- Carries the twist drive across a robot's wrist, from a belt pulley to a mitre gear.
- Positions along its axis, from the wrist's centre:
  - mitre gear, 10 mm bore: 27 to 36 mm
  - ball bearing 10 × 19 × 5: 36 to 41
  - lip seal for a 12 mm shaft: 43.5 to 46.5
  - ball bearing 10 × 19 × 5: 90.5 to 95.5
  - pulley, 10 mm bore: 95.5 to 112, then a 2 mm guide disc
- Gear and pulley are each held by a washer and an M4 screw, and driven by keys 3 mm square.
- Between the bearings it passes through a 21 mm bore.
- Torque 1.6 N m at most, reversing; 3,100 rpm; belt pull up to 150 N at 107 mm.
- Grease on the gear's side, dry on the belt's.
- Quantity: 400 a year.

The bearings are 10 mm and the seal wants 12 mm, and that gives the shape: a 12 mm middle from 41 to 90.5 mm, whose two ends are the bearings' shoulders, with 10 mm ends beyond.

The belt pulls 14 mm outside the outer bearing's middle. That makes 150 × 14 = 2.1 N m and about 21 MPa in a plain 10 mm section, with 8 MPa of torsion. Keyways raise this, so I use 42CrMo4, which has ample reserve.

The shaft runs from 28 to 113.5 mm, 85.5 mm in all. It ends 1 mm inside the gear and 0.5 mm inside the guide disc, so the washers clamp those and not the shaft. The bearing seats are 6 µm over size for a light press; the pulley's end is 20 µm under, to slide on.

Both keyways are 1.8 mm deep. Over the M4 threads they leave 1.2 mm of wall. The shaft's thinnest place is the lip between the gear's keyway and the shaft's end: 1 mm, and 0.5 mm at the surface, where the end is chamfered. Neither key nor washer loads it. It is turned on centres, then plunge-ground on the bearing seats and, to Ra 0.2 to 0.8 µm, under the seal's lip, where the spiral that turning leaves would pump grease out to the belt. Last it is milled and tapped.

The model, in build123d:

```python
"""Cross shaft. z = 0 is its gear end, 28 mm from the wrist's centre; z runs toward the pulley."""

import math
from typing import NamedTuple
from build123d import *

def polar(radius, angle):
    return radius * math.cos(math.radians(angle)), radius * math.sin(math.radians(angle))


def circle_of(count, pcd, first=0.0):
    return tuple(polar(pcd / 2, first + 360 * k / count) for k in range(count))


def corners(wide, high, x=0.0, y=0.0):
    return tuple((x + i * wide / 2, y + j * high / 2) for i, j in ((1, 1), (-1, 1), (-1, -1), (1, -1)))


def rectangle(wide, high, radius=0.0, x=0.0, y=0.0):
    return tuple((*corner, radius) for corner in corners(wide, high, x, y))


RIGHT, FORWARD, DOWN, LEVEL = Rot(90, 0, 0), Rot(0, 90, 0), Rot(180, 0, 0), Location()
LEAD = 0.5
SLIP = 0.04
PRESS = 0.012
PITCH = {3: 0.5, 4: 0.7, 5: 0.8, 6: 1, 8: 1.25, 10: 1.5, 12: 1.75, 16: 2, 24: 1.5, 32: 1.5}
DRILL_POINT = 140


class Screws(NamedTuple):
    """A pattern of screws. grip: from the joint face to the underside of the heads. Those in the reducers are class 12.9, the other steel ones 8.8. washer: the grip includes one."""
    m: int
    length: float
    grip: float
    at: tuple = ((0, 0),)
    standard: str = "ISO4762"
    washer: bool = False


class Pin(NamedTuple):
    """A dowel, half in each piece."""
    d: float
    length: float
    at: tuple


class Key(NamedTuple):
    """DIN 6885 A: square, sunk so far into its shaft, starting so far along it."""
    wide: float
    length: float
    sunk: float
    start: float


class Ring(NamedTuple):
    """A bearing, seal or washer."""
    bore: float
    d: float
    wide: float


class Servo(NamedTuple):
    """Flange face at z = 0, shaft along +z; body, brake and encoder are the lengths behind it. plugs: for power and for the encoder."""
    name: str
    torque: float
    grams: float
    frame: float
    pilot: float
    pilot_high: float
    screws: Screws
    shaft: float
    shaft_out: float
    shoulder: float
    key: Key
    end_thread: int
    bearing: Ring
    body: float
    brake: float
    encoder: float
    plug: float
    plugs: tuple


SERVO_40 = Servo("AC servo motor 40 mm, 220 V 150 W 0.477 N m at 3000 rpm, 6000 rpm at most, with 24 V brake and 17-bit multi-turn encoder", 0.477, 650, 40, 30, 3, Screws(4, 10, 6, circle_of(2, 46, 45)),
                 8, 25, 4, Key(3, 12, 1.8, 11), 3, Ring(10, 19, 5), 60, 26, 18, 10, ((-6, 7, -104), (6, 7, -104)))


class Reducer(NamedTuple):
    """The flange's seat is z = 0, with the spigot behind it and the output face at z = out. race: its main bearing; ring: the O-ring in its output face, or in the rear face of the bend unit."""
    name: str
    grams: float
    flange: float
    flange_high: float
    spigot: float
    spigot_high: float
    output: float
    out: float
    bore: float
    race: Ring
    ring: float
    flange_screws: Screws
    output_screws: Screws
    dowel: Pin


WAVE_20 = Reducer("sealed hollow strain wave reducer, size 20, 50:1, 25 N m", 1380, 90, 16, 70, 6, 64, 28, 21, Ring(60, 72, 10), 44,
                  Screws(4, 25, 16, circle_of(8, 81, 22.5)), Screws(4, 12, 6.8, circle_of(8, 54), washer=True), Pin(4, 10, (polar(27, 157.5),)))


class Input(NamedTuple):
    """A reducer's hollow input: tube, and the flange that takes a gear or pulley, whose face is at z = face; its two bearings and the seats for its seals. The flange is drawn in one with the tube."""
    bore: float
    d: float
    flange: float
    flange_high: float
    face: float
    screws: Screws
    bearing: Ring
    seal: Ring | None = None


J5_INPUT = Input(WAVE_20.bore, 30, 42, 8, 41, Screws(3, 12, 6.5, circle_of(4, 34, 45)), Ring(30, 42, 7), Ring(30, 37, 4))
J5_SIDE = 48
SMALL_WASHER = Ring(4.5, 15, 2)
SHAFT_END_SCREW = Screws(4, 10, SMALL_WASHER.wide)
MITRE_BACK = 36
MITRE_RECESS = 27
PULLEY_WIDE = 10
BELT_FLANGE_THICK = 2
J5_BELT_AT, J6_BELT_AT = J5_SIDE + J5_INPUT.face, 102  # inner ends of the pulleys' teeth, from the middle plane
SHAFT_BEARING, SHAFT_SEAL = Ring(10, 19, 5), Ring(12, 16, 3)  # 6800-2RS
SHAFT_AT = MITRE_RECESS + 1
SHAFT_END = J6_BELT_AT + PULLEY_WIDE + BELT_FLANGE_THICK - LEAD
SHAFT_KEY, PULLEY_KEY = Key(3, 6, 1.8, 1), SERVO_40.key._replace(start=J6_BELT_AT + PULLEY_WIDE - SHAFT_AT - SERVO_40.key.length - 2)
SHAFT_BEARINGS_AT = (MITRE_BACK, J5_BELT_AT + J5_INPUT.screws.grip - SHAFT_BEARING.wide)


def contour(circles):
    """The face inside a band laid counter-clockwise round circles (x, y, r); r = 0 is a corner, r < 0 a hollow."""
    spans = []
    for (x0, y0, r0), (x1, y1, r1) in zip(circles, (*circles[1:], circles[0])):
        way = math.atan2(y1 - y0, x1 - x0) - math.acos(max(-1, min(1, (r0 - r1) / math.hypot(x1 - x0, y1 - y0))))
        out = Vector(math.cos(way), math.sin(way))
        spans.append((Vector(x0, y0) + out * r0, Vector(x1, y1) + out * r1, way))
    edges = []
    for (x, y, r), before, after in zip(circles, (spans[-1], *spans), spans):
        if (after[0] - before[1]).length > 1e-6:
            sweep = math.copysign(math.copysign(1, r) * (after[2] - before[2]) % math.tau, r)
            middle = Vector(x + r * math.cos(before[2] + sweep / 2), y + r * math.sin(before[2] + sweep / 2))
            edges.append(Edge.make_three_point_arc(before[1], middle, after[0]))
        if (after[1] - after[0]).length > 1e-6:
            edges.append(Edge.make_line(after[0], after[1]))
    return Face(Wire(edges))


def outline(points):
    """The face inside a polygon of (x, y), or (x, y, r) where the corner is rounded."""
    if sum(p[0] * q[1] - p[1] * q[0] for p, q in zip(points, (*points[1:], points[0]))) < 0:
        points = points[::-1]
    circles = []
    for before, here, after in zip((points[-1], *points), points, (*points[1:], points[0])):
        corner, r = Vector(here[:2]), here[2] if len(here) > 2 else 0
        back, on = (Vector(before[:2]) - corner).normalized(), (Vector(after[:2]) - corner).normalized()
        centre = corner + (back + on) * (r / on.cross(back).length) if r else corner
        circles.append((centre.X, centre.Y, math.copysign(r, on.cross(back).Z)))
    return contour([c for c, before in zip(circles, (circles[-1], *circles)) if math.dist(c, before) > 1e-6])


def chamfered(corners):
    """A polygon in which each corner (x, y, size) is cut back by size."""
    points = []
    for before, (x, y, *size), after in zip((corners[-1], *corners), corners, (*corners[1:], corners[0])):
        here = Vector(x, y)
        points += [tuple(here + (Vector(next_one[:2]) - here).normalized() * size[0])[:2] for next_one in (before, after)] if size else [(x, y)]
    return tuple(points)


def turn(section, frame=LEVEL, mode=Mode.ADD):
    """Revolves a half section of (radius, z) about the frame's z."""
    revolve(frame * RIGHT * outline(section), Axis(frame), mode=mode)


class Cut(NamedTuple):
    """A machined feature. Its mouth is at z in the frame, the tool comes from the side way (+1 or -1), and metal may stand over the mouth.
    kind: face (d is length and width), pocket (d is length, width and corner), seat, back (a seat cut from behind), sink, drill, ream or tap. cored: the diameter that is open already."""
    name: str
    kind: str
    frame: Location
    z: float
    way: int
    d: float
    depth: float
    at: tuple = ((0, 0),)
    over: float = 0.0
    cored: float = 0.0
    lead: float = 0.0
    blind: bool = False
    point: float = DRILL_POINT


def pocket(name, frame, z, way, size, over, at=(0, 0)):
    return Cut(name, "pocket", frame, z, way, size, 0, (at,), over)


def tapped(name, screws, frame, z, way, through=None):
    """Threads for the screws: through so much metal, or blind and two pitches deeper than they reach."""
    return Cut(name, "tap", frame, z, way, screws.m, through or screws.length - screws.grip + 2 * PITCH[screws.m], screws.at, blind=not through)


def pilot_hole(cut):
    """Diameter and full depth of the drilled hole, before any tapping or reaming."""
    if cut.kind == "tap":
        return round(cut.d - PITCH[cut.d] + 0.01, 1), cut.depth + 2 * PITCH[cut.d]
    return (cut.d - 0.2, cut.depth + 1) if cut.kind == "ream" else (cut.d, cut.depth)


def machine(cuts):
    """Takes the machined features out of the part that is being built."""
    tools = []
    for cut in cuts:
        if cut.kind in ("face", "pocket"):
            tool = Solid.extrude(outline(rectangle(*cut.d)), (0, 0, cut.over))
        else:
            r, top = cut.d / 2, cut.over + 0.01
            section = [(0, top), (r + cut.lead, top), *([(r + cut.lead, 0), (r, -cut.lead)] if cut.lead else []), (r, -cut.depth), (0, -cut.depth)]
            if cut.blind:
                d, depth = pilot_hole(cut)
                section[-1:] = [(d / 2, -cut.depth), (d / 2, -depth), (0, -depth - d / 2 / math.tan(math.radians(cut.point / 2)))]
            tool = Solid.revolve(RIGHT * outline(tuple(dict.fromkeys(section))), 360, Axis.Z)
        tools.append([cut.frame * Pos(x, y, cut.z) * (LEVEL if cut.way > 0 else DOWN) * tool for x, y in cut.at])
    for group in tools:
        add(group, mode=Mode.SUBTRACT)


def shaft_keyway(key, shaft):
    return pocket("keyway", FORWARD, shaft / 2 - key.sunk, 1, (key.length, key.wide, key.wide / 2), key.sunk, (-key.start - key.length / 2, 0))


JOURNAL, STUB, SHAFT_LENGTH = (SHAFT_BEARING.bore + PRESS / 2) / 2, (SHAFT_BEARING.bore - SLIP / 2) / 2, SHAFT_END - SHAFT_AT
INNER_STOP, OUTER_STOP = SHAFT_BEARINGS_AT[0] + SHAFT_BEARING.wide - SHAFT_AT, SHAFT_BEARINGS_AT[1] - SHAFT_AT
CROSS_SHAFT = chamfered(((0, 0), (JOURNAL, 0, LEAD), (JOURNAL, INNER_STOP), (SHAFT_SEAL.bore / 2, INNER_STOP, 0.3), (SHAFT_SEAL.bore / 2, OUTER_STOP), (JOURNAL, OUTER_STOP),
                         (JOURNAL, OUTER_STOP + SHAFT_BEARING.wide - LEAD), (STUB, OUTER_STOP + SHAFT_BEARING.wide), (STUB, SHAFT_LENGTH, LEAD), (0, SHAFT_LENGTH)))
CROSS_SHAFT_THREADS = (tapped("mitre gear's screw", SHAFT_END_SCREW, LEVEL, 0, -1), tapped("pulley's screw", SHAFT_END_SCREW, LEVEL, SHAFT_LENGTH, 1))
CROSS_SHAFT_CUTS = (*CROSS_SHAFT_THREADS, *(shaft_keyway(key, SHAFT_BEARING.bore) for key in (SHAFT_KEY, PULLEY_KEY)))
section = CROSS_SHAFT
cuts = CROSS_SHAFT_CUTS

with BuildPart() as piece:
    turn(section)
    machine(cuts)

result = piece.part
```
